The rear cover of a 15.7 kg wall display is 1.2 mm steel sheet, too thin to hang the display from. Two of these pieces lie across its inside and take the wall bracket's screws.

Datum: middle of the piece, on the cover's inner face.

- M6 threads at ±100 mm along it, behind 8 mm holes in the cover. Screws enter 8 to 25 mm past the cover's outer face and must not bottom.
- The cover is 737.6 mm wide inside.
- Leads cross 19 mm off the cover's face.
- A board carrier lies 20 mm to one side of the centre line.
- Four times the display's weight pulls each thread of the upper piece with 62 N.
- A hand at the display's side edge bends each piece with 22 N·m at the thread.
- No yielding in either case.
- It is painted together with the cover.
- 2,000 a year.

Bending decides this piece. A channel, 26 mm wide, 16 mm high and 1.5 mm thick, has a section modulus of about 172 mm³ where the thread's hole weakens it. The hand's 22 N·m gives 128 MPa there, and DC01 yields from about 140 MPa. The display's own weight can add 24 MPa, so the cover's sheet, welded to the web, must share the load.

At 732 mm long it spans nearly the whole cover and ends just short of both side walls. Its 16 mm height stays under the leads.

Two 8.7 mm holes, 200 mm apart, take open M6 clinch nuts. The nuts sit on the inside, so the bracket's pull draws their shoulders onto the web, and long screws simply pass through.

The blank is laser cut and folded twice. The flat web lies on the cover, and the open side lets the spot-welding electrodes in. Welding comes before painting.

CAD program (OpenSCAD, mm):

```openscad
// Stiffener.

$fn = 96;

PAN_W = 740;
VESA = 200;
STIFF_L = PAN_W - 8;  // ends 3 short of each side wall
STIFF_W = 26;
STIFF_H = 16;
STIFF_T = 1.5;
CLINCH_6_SHANK = 8.7;

eps = 0.01;

// Rectangle standing on y = 0, its two bottom corners rounded to r
module round_bottom(width, height, r) {
    hull() {
        for (side = [-1, 1])
            translate([side * (width / 2 - r), r])
                circle(r = r);
        translate([-width / 2, r])
            square([width, height - r]);
    }
}

// Folded sheet channel along Y, open at the top.
module channel(width, height, length, t) {
    rotate([90, 0, 0])
        linear_extrude(height = length, center = true)
            difference() {
                round_bottom(width, height, 2 * t);
                translate([0, t])
                    round_bottom(width - 2 * t, height - t + eps, t);
            }
}

module stiffener() {
    difference() {
        channel(STIFF_W, STIFF_H, STIFF_L, STIFF_T);
        for (y = [-VESA / 2, VESA / 2])
            translate([0, y, -eps])
                cylinder(d = CLINCH_6_SHANK, h = STIFF_T + 2 * eps);
    }
}

stiffener();
```
